The electronics and water tank of a street sweeper need a weather cover that continues the line of its roof and nose.

- Datum: the centre line, level with the frame rails' tops, at the roof's front edge. The nose begins 1,412 mm ahead.
- At the roof, the outline is 945 mm from the centre at a height of 140, and its flat top is at 468. At the nose its sides are 941 mm from the centre, 20 mm below the datum, and its crown is at 233.
- Four lugs with M6 threads stand 10 mm up, 362 and 812 mm ahead. Their faces are 947 and 944 mm from the centre and lean with the cover's sides.
- Cables inside reach 420 mm high, 565 mm ahead, and 453 mm high from about 300 mm ahead back to the roof.
- Side doors hide everything below a height of about 100 mm at the front lugs.
- Sun may heat it to 60 °C; a fitter may lean on it.
- 40 a year.

A cover 1.4 m long and almost 2 m wide, at 40 a year, suits vacuum forming over a single tool. I use white ASA, which stands up to sunlight and stays cooler than a dark colour. The wall is 5.5 mm as formed, so the broad top bears a leaning fitter; its give is to be tested, above all at the roof's edge, where the highest cable runs only about 9 mm below the plastic and must not be pressed.

The sides lean 4° so that the cover leaves its tool. They run down to 50 mm below the rails' tops, past the lugs and behind the doors, which hide the four screws.

From 20 to 60 °C the plastic grows about 0.00009 × 1,404 × 40 = 5 mm in length. I leave 4 mm to the roof and 4 to the nose. The middle of the screws lies 583 mm from the rear edge and 821 mm from the front one, so the roof's gap takes about 2.1 mm and the nose's 3 mm. The roof's and the nose's own growth come on top, so whether either gap stays open in full sun is to be tested. Between the screws on one side, 450 mm apart, growth is 1.6 mm. Holes of 11 mm for M6 screws allow that, and the frame's scatter too.

The part in build123d (millimetres):

```python
"""Bonnet. x to the machine's right, y forward, z up from the road. The brief's datum lies at y = 1488, z = 880."""

import math
from functools import cache
from build123d import *

WALL = {"roof": 5.5, "bonnet": 5.5, "nose": 4, "pod": 3, "tail": 3.5, "corner": 4, "side": 3.5, "door": 4}  # as formed
SEAM, DRAFT, SILL_DRAFT = 4, 4, 3  # gap between panels, draft of skirts and of sills
TAIL_Y, TAIL_R, NOSE_Y, NOSE_R, NOSE_Z = -68, 5200, 3440, 3600, 573
WAIST_Z, BONNET_Z, SILL_Z, TAIL_SILL_Z = 1020, 830, 155, 176
CORNER_Y = 185
ROOF_END_Y = 1488
DOOR_Y = 1592
NOSE_START_Y = 2900
UPPER_ROWS = [  # y, half width at the waist, shoulder height, crown height
    (-120, 736, 1164, 1268), (0, 770, 1176, 1286), (240, 833, 1204, 1326), (700, 903, 1240, 1362), (1100, 935, 1250, 1380),
    (1500, 945, 1238, 1384), (2000, 943, 1176, 1340), (2450, 938, 1078, 1256), (2900, 930, 952, 1120), (3200, 914, 806, 968), (3500, 884, 640, 770)]
SIDE_ROWS = [  # y, widest x, share of the relief, low crease, middle crease, brow, top edge
    (-80, 772, 0.5, 430, 660, 975, 1030), (130, 840, 0.6, 422, 667, 982, 1028), (400, 905, 0.85, 390, 673, 1020, 1071), (700, 950, 1, 326, 671, 1062, 1107),
    (1000, 976, 1, 303, 657, 1069, 1116), (1300, 987, 1, 318, 633, 1056, 1108), (1600, 990, 1, 322, 600, 1029, 1086), (2000, 990, 1, 316, 544, 970, 1037),
    (2400, 990, 1, 299, 469, 880, 964), (2700, 989, 1, 290, 415, 800, 895), (2950, 986, 1, 283, 385, 735, 830)]
SILL_TUCK, LOW_STEP, MIDDLE_STEP = 58, 32, 18
TAIL_PROFILE = [(124, 100, 0), (20, 400, 700), (-49, 748, 900), (-81, 1206, 0)]  # y, z, radius on the centre line
APRON_X, APRON_SLOPE, APRON_DEPTHS = 462, 12, [(100, 18), (440, 18), (540, 8), (640, -16)]  # half width of the shallow recess, its sides; z, depth
CAMERA_RECESS = (0, -63, 940, 4), (76, 160, 0), (236, 250, 20), 34, 10  # x, y, z, lean; floor and mouth as width, height, shift; depth, radius, corner
SOCKET_RECESS = (548, -22, 804, 4), (104, 156, 0), (144, 196, 0), 16, 10, 46
SCANNER_RECESS = (0, 28, 440, 12), (700, 96, 4), (800, 290, -68), 36, 10
HANDLE_RECESS = (976, 1505, 446), (300, 80, 0), (370, 150, 0), 18, 14
LATCH_RECESS = (972, 2586, 650), (70, 48, 0), (110, 84, 0), 0, 14
RECESS_EDGE = 12
POD_SLOPE = 2.5
POD = Location((0, 300, 1296), (POD_SLOPE, 0, 0))  # on the roof's flat top, which runs on over the bonnet
COLLAR = (300, 1362)
STUD_HOLE = 22.5
INLET_D = 40
LUG = 20
TAIL_SILL_Y = 168
PANEL_HOLE = 11  # under a large washer it takes up the frame's scatter and the sheet's growth in the sun
PEG_HOLE = 4.1
PEG_PITCH = 32
DOOR_PEG_Y = (1800, 2460)
GRIP_LATCHES = (-95, 120)  # from the middle of the handle recess: the side panel's latch, and the door's
DOOR_SWITCH = (1630, 720)
DOOR_PAD_AT = (1665, 1054, -7)
RAIL_X = 840
RAIL = (50, 100, 5)
TOP_Z = 780
RAIL_MID = RAIL_X + RAIL[0] / 2
RAIL_TOP = TOP_Z + RAIL[1]
TIE = (40, 40, 3)
TAIL_RAIL_X = 410
SHELF_Z = 894
RACK_RAIL_Z = 700
DECK_Z = 660
CYCLONE_Y = 1145
X, Y, Z = Vector(1, 0, 0), Vector(0, 1, 0), Vector(0, 0, 1)


def tan(angle):
    return math.tan(math.radians(angle))


def between(rows, at):
    """A row of a table at any station, on curves that never overshoot the given rows."""
    rates = [[(v - u) / (b[0] - a[0]) for u, v in zip(a, b)] for a, b in zip(rows, rows[1:])]
    slopes = [rates[0], *([2 * p * q / (p + q) if p * q > 0 else 0 for p, q in zip(a, b)] for a, b in zip(rates, rates[1:])), rates[-1]]
    k = min(max(sum(r[0] <= at for r in rows) - 1, 0), len(rows) - 2)
    h = rows[k + 1][0] - rows[k][0]
    t = (at - rows[k][0]) / h
    return [(1 + 2 * t) * (1 - t) ** 2 * a + t * (1 - t) ** 2 * h * p + t * t * (3 - 2 * t) * b + t * t * (t - 1) * h * q
            for a, b, p, q in zip(rows[k], rows[k + 1], slopes[k], slopes[k + 1])][1:]


def arcs(corners):
    """For each corner (u, v, radius) of an open run: start, middle and end of its arc, each with the normal to the right of the run."""
    points = [Vector(c[0], c[1]) for c in corners]
    ways = [(b - a).normalized() for a, b in zip(points, points[1:])]
    right = [Vector(w.Y, -w.X) for w in ways]
    out = [[(points[0], right[0])]]
    for k in range(1, len(points) - 1):
        radius, middle = corners[k][2] if len(corners[k]) > 2 else 0, (right[k - 1] + right[k]).normalized()
        hand = math.copysign(1, ways[k - 1].cross(ways[k]).Z)
        centre = points[k] - middle * (hand * radius / middle.dot(right[k]))
        out.append([(centre + n * (hand * radius), n) for n in (right[k - 1], middle, right[k])] if radius else [(points[k], middle / middle.dot(right[k]))])
    return out + [[(points[-1], right[-1])]]


def ring(groups):
    """A closed wire of lines and arcs through groups of one or three points."""
    edges = []
    for group, following in zip(groups, groups[1:] + groups[:1]):
        if len(group) == 3:
            edges.append(Edge.make_three_point_arc(*group))
        if (group[-1] - following[0]).length > 1e-6:
            edges.append(Edge.make_line(group[-1], following[0]))
    return Wire(edges)


def both(half):
    """A run of corners and its mirror image."""
    return [*half, *((-c[0], *c[1:]) for c in half[::-1] if c[0])]


def hull(section, start, end, count, inset, upright=False):
    """A loft along y (or z) through sections of corners that run anticlockwise, lying inset below that surface."""
    wires = []
    for k in range(count + 1):
        at = start + (end - start) * k / count
        here, behind, ahead = (arcs(section(at + step)) for step in (0, -5, 5))
        groups = [[p - n * (inset * math.hypot(1, n.dot(b - a) / 10 / n.length)) for (p, n), (a, _), (b, _) in zip(*group)] for group in zip(here, behind, ahead)]
        wires.append(ring([[Vector(p.X, p.Y, at) if upright else Vector(p.X, at, p.Y) for p in group] for group in groups]))
    return Solid.make_loft(wires)


def drum(axis_y, profile, inset):
    """A face turned about an upright axis far away, which crowns roof, tail and nose. profile: (y, z, radius) from below."""
    run = [[p - n * inset for p, n in group] for group in arcs([(abs(y - axis_y), z, r) for y, z, r in profile])]
    run = [[Vector(0, run[0][0].Y)], *run, [Vector(0, run[-1][0].Y)]]
    return Solid.revolve(Plane.XZ.offset(-axis_y) * Face(ring(run)), 360, Axis((0, axis_y, 0), Z))


def block(x, y, z):
    return Solid.make_box(x[1] - x[0], y[1] - y[0], z[1] - z[0], Plane((x[0], y[0], z[0])))


def rod(d, start, end, place=Location()):
    return place * Solid.make_cylinder(d / 2, end - start, Plane.XY.offset(start))


def pair_of(pitch):
    return [(s * pitch / 2, 0) for s in (1, -1)]


def blend(body, tool, radius, mode):
    """Cuts, crops or joins a body with a tool, and rounds the edge that this leaves."""
    with BuildPart() as part:
        add(body)
        add(tool, mode=mode)
        fillet(new_edges(body, tool, combined=part.part), radius)
    return part.part


def recessed(body, place, size, inset):
    """Sinks a drafted, rounded recess into a formed body."""
    floor, mouth, depth, radius, *corner = size
    with BuildPart() as pocket:
        for (width, height, up), level in ((floor, -depth), (mouth, 30)):
            with BuildSketch(Plane(place).offset(level)), Locations((0, up)):
                RectangleRounded(width, height, corner[0] + (width - floor[0]) / 2) if corner else Rectangle(width, height)
        loft(ruled=True)
        offset(amount=radius + inset)
    return blend(body, pocket.part, RECESS_EDGE - inset, Mode.SUBTRACT)


def facing(point, way):
    """A place whose z points that way, and whose y points up, or forward."""
    way = Vector(way).normalized()
    return Location(Plane(point, x_dir=(Z if abs(way.Z) < 0.8 else Y).cross(way), z_dir=way))


def mirrored(place):
    flip, plane = lambda v: Vector(-v.X, v.Y, v.Z), Plane(place)
    return Location(Plane(flip(plane.origin), x_dir=-flip(plane.x_dir), z_dir=flip(plane.z_dir)))


def twins(*places):
    """Places on the right, then their like on the left."""
    return [*places, *map(mirrored, places)]


def seat(body, start, way):
    """Where a ray from outside meets a body; z points out of the surface."""
    return facing(*min(body.find_intersection_points(Axis(start, way)), key=lambda hit: (hit[0] - Vector(start)).length))


def skirt_x(y, z):
    return between(UPPER_ROWS, y)[0] - (z - WAIST_Z) * tan(DRAFT)


def sill_z(x):
    return SILL_Z + (x - 900) * tan(SILL_DRAFT)


def tail_sill_z(y):
    return TAIL_SILL_Z - (y - 130) * tan(SILL_DRAFT)


def upper_section(y):
    width, shoulder, crown = between(UPPER_ROWS, y)
    return both([(skirt_x(y, 480), 480, 0), (skirt_x(y, shoulder), shoulder, 85 + y / 60), (0.56 * width, shoulder + 0.82 * (crown - shoulder), 1400), (0, crown, 4000)])


def side_section(y, rise=0):
    x, relief, low, middle, brow, top = between(SIDE_ROWS, y)
    sill, face, edge = x - SILL_TUCK * relief, x - MIDDLE_STEP * relief, skirt_x(y, top) + 3 * SEAM
    step = math.hypot(face - edge, 12)
    return [(600, sill_z(600) + rise, 0), (sill, sill_z(sill) + rise, 18), (x - 4, low - 16, 24), (x - LOW_STEP * relief, low + 16, 24), (x, middle - 14, 26), (face, middle + 14, 26),
            (face, brow - 14, 24), (face - 0.66 * step, brow + 12, 20), (face - step - 6, top + 28, 16), (600, top + 60, 0)]


def tail_y(x, z):
    run = [(p.Y, p.X) for group in arcs(TAIL_PROFILE) for p, _ in group]
    return between(run, z)[0] + x * x / 2 / TAIL_R


def apron_section(z):
    """The room that is taken out of the tail's lower half."""
    floor, depth = APRON_X, between(APRON_DEPTHS, z)[0]
    edge = tail_y(floor, z) + depth
    return both([(floor + 200, -200, 0), (floor + 200, edge - 200 * tan(APRON_SLOPE), 0), (floor, edge, 30), (0, 2 * tail_y(0, z) - tail_y(floor, z) + depth, 0.9 * TAIL_R)])


def flat_top(inset):
    return POD * block((-1000, 1000), (-600, 3000), (-inset, 300))


def on_tail(recess):
    x, y, z, lean = recess[0]
    return facing((x, y, z), (x, -TAIL_R, -TAIL_R * tan(lean)))


def floor_of(place, recess, across=0, up=0):
    return place * Pos(across, up, -recess[3] - recess[4])


@cache
def roof_body(inset):
    band = drum(TAIL_Y + TAIL_R, [(TAIL_Y - 600 * tan(DRAFT), WAIST_Z - 600, 0), (TAIL_Y + 500 * tan(DRAFT), WAIST_Z + 500, 0)], inset)
    collar = Pos(0, CYCLONE_Y, COLLAR[1] - 60) * Solid.make_cone(COLLAR[0] / 2 + 60 * tan(DRAFT) - inset, COLLAR[0] / 2 - 30 * tan(DRAFT) - inset, 90)
    body = blend(hull(upper_section, -120, ROOF_END_Y + 60, 14, inset), band, 18 - inset, Mode.INTERSECT) - flat_top(inset)
    return blend(body, collar, 12 + inset, Mode.ADD)


@cache
def bonnet_body(inset):
    return hull(upper_section, ROOF_END_Y - 60, NOSE_START_Y + 60, 10, inset) - flat_top(inset)


@cache
def nose_body(inset):
    front = drum(NOSE_Y - NOSE_R, [(NOSE_Y + 200 * tan(DRAFT), NOSE_Z - 200, 0), (NOSE_Y - 700 * tan(DRAFT), NOSE_Z + 700, 0)], inset)
    return blend(hull(upper_section, NOSE_START_Y - 60, 3500, 7, inset), front, 60 - inset, Mode.INTERSECT)


@cache
def tail_body(inset):
    sill = Location((0, 130, TAIL_SILL_Z), (-SILL_DRAFT, 0, 0)) * block((-900, 900), (-400, 400), (inset, 1100))
    body = drum(TAIL_Y + TAIL_R, TAIL_PROFILE, inset) & block((-770, 770), (-200, 240), (130, 1150))
    body = blend(body - hull(apron_section, 120, 620, 8, -inset, upright=True), sill, 12 - inset, Mode.INTERSECT)
    for recess in (CAMERA_RECESS, SOCKET_RECESS, SCANNER_RECESS):
        body = recessed(body, on_tail(recess), recess[1:], inset)
    return body


@cache
def corner_body(inset):
    section = lambda y: side_section(y, (CORNER_Y - y) * tan(SILL_DRAFT))  # it leaves its tool backward
    return blend(hull(section, -80, CORNER_Y + 60, 4, inset), drum(TAIL_Y + TAIL_R, TAIL_PROFILE, inset), 11 - inset, Mode.INTERSECT)


@cache
def side_body(inset):
    return recessed(hull(side_section, CORNER_Y - 60, DOOR_Y + 180, 14, inset), facing(HANDLE_RECESS[0], X), HANDLE_RECESS[1:], inset)


@cache
def door_body(inset):
    body = hull(side_section, DOOR_Y - 340, NOSE_START_Y + 40, 12, inset)
    for recess in (HANDLE_RECESS, LATCH_RECESS):
        body = recessed(body, facing(recess[0], X), recess[1:], inset)
    return body


def from_side(body, y, z):
    return seat(body(0), (1200, y, z), -X)


def from_behind(body, x, z):
    return seat(body(0), (x, -300, z), Y)


def in_grip(k):
    return floor_of(facing(HANDLE_RECESS[0], X), HANDLE_RECESS, GRIP_LATCHES[k])


def in_dimple():
    return floor_of(facing(LATCH_RECESS[0], X), LATCH_RECESS)


def peg_holes(place, pitch=PEG_PITCH):
    return [(place * Pos(*at), PEG_HOLE) for at in pair_of(pitch)]


@cache
def fittings(panel):
    """The seats of lamps, buttons, sensors and screws on a panel, or on its right half."""
    sill = lambda x, y: facing((x, y, sill_z(x)), (tan(SILL_DRAFT), 0, -1))
    under_rail, on_rail, on_shelf, lean = TOP_Z - LUG / 2, RAIL_TOP + LUG / 2, SHELF_Z + 6 + LUG / 2, WALL[panel] * tan(DRAFT)
    if panel == "roof":
        return {"latch": [seat(roof_body(0), (680, 335, 1500), -Z)]}
    if panel == "bonnet":
        return {"skirt": [from_side(bonnet_body, y, on_rail + lean) for y in (1850, 2300)]}
    if panel == "nose":
        ahead = lambda x, z: seat(nose_body(0), (x, 3700, z), -Y)
        return {"marker": [from_side(nose_body, 3040, 652)], "headlamp": [ahead(600, 650)], "stop": [ahead(440, 650)], "lidar": [ahead(0, 740)],
                "skirt": [from_side(nose_body, 2935, under_rail + lean), ahead(250, DECK_Z - LUG / 2 + lean)]}
    if panel == "tail":
        return {"stop": [from_behind(tail_body, -590, 794)], "camera": [floor_of(on_tail(CAMERA_RECESS), CAMERA_RECESS, 0, -42)],
                "switch": [floor_of(on_tail(SOCKET_RECESS), SOCKET_RECESS, 0, 38)], "inlet": [floor_of(on_tail(SOCKET_RECESS), SOCKET_RECESS, 0, -26)],
                "skirt": [from_behind(tail_body, 330, on_shelf - lean)], "sill": [facing((TAIL_RAIL_X, TAIL_SILL_Y, tail_sill_z(TAIL_SILL_Y)), (0, -tan(SILL_DRAFT), -1))]}
    if panel == "corner":
        return {"tail lamp": [from_behind(corner_body, 714, 845)], "reverse lamp": [from_behind(corner_body, 720, 723)],
                "hood": [from_side(corner_body, 45, 945)], "lug": [from_side(corner_body, 140, z) for z in (RACK_RAIL_Z + TIE[1] / 2 + LUG / 2, on_shelf)]}
    if panel == "side":
        return {"stop": [from_side(side_body, 240, 922), from_side(side_body, 1287, 990)], "latch": [in_grip(0)],
                "lug": [from_side(side_body, 380, on_shelf), *(from_side(side_body, y, under_rail) for y in (1200, 1520))], "sill": [sill(RAIL_MID, y) for y in (900, 1300)]}
    return {"latch": [in_dimple(), in_grip(1)], "socket": [from_side(door_body, y, under_rail) for y in DOOR_PEG_Y],
            "tag": [from_side(door_body, *DOOR_SWITCH)], "pad": [from_side(door_body, *DOOR_PAD_AT[:2]) * Rot(0, 0, DOOR_PAD_AT[2])]}


def panel_holes(panel, without=("socket", "tag", "pad")):
    """Place and diameter of each drilled hole. Roof, bonnet, nose and the tail's screws have theirs on both sides."""
    found = []
    for use, places in fittings(panel).items():
        if use in without:
            continue
        screw = use in ("skirt", "lug", "sill")
        if panel in ("roof", "bonnet", "nose") and use != "lidar" or panel == "tail" and screw:
            places = twins(*places)
        found += [(place, PANEL_HOLE if screw else INLET_D + 1 if use == "inlet" else STUD_HOLE) for place in places]
        if use in ("lidar", "hood", "camera", "switch"):
            found += peg_holes(places[0])
    return found


body = bonnet_body
wall = WALL["bonnet"]
trim = block((-1100, 1100), (ROOF_END_Y + SEAM, NOSE_START_Y - SEAM), (BONNET_Z, 1500))
drilled = panel_holes("bonnet")
windows = ()

with BuildPart() as part:
    add(body(0))
    add(trim, mode=Mode.INTERSECT)
    add(body(wall), mode=Mode.SUBTRACT)
    add([*(rod(d, -wall - 3, 3, place) for place, d in drilled), *windows], mode=Mode.SUBTRACT)

result = part.part
```
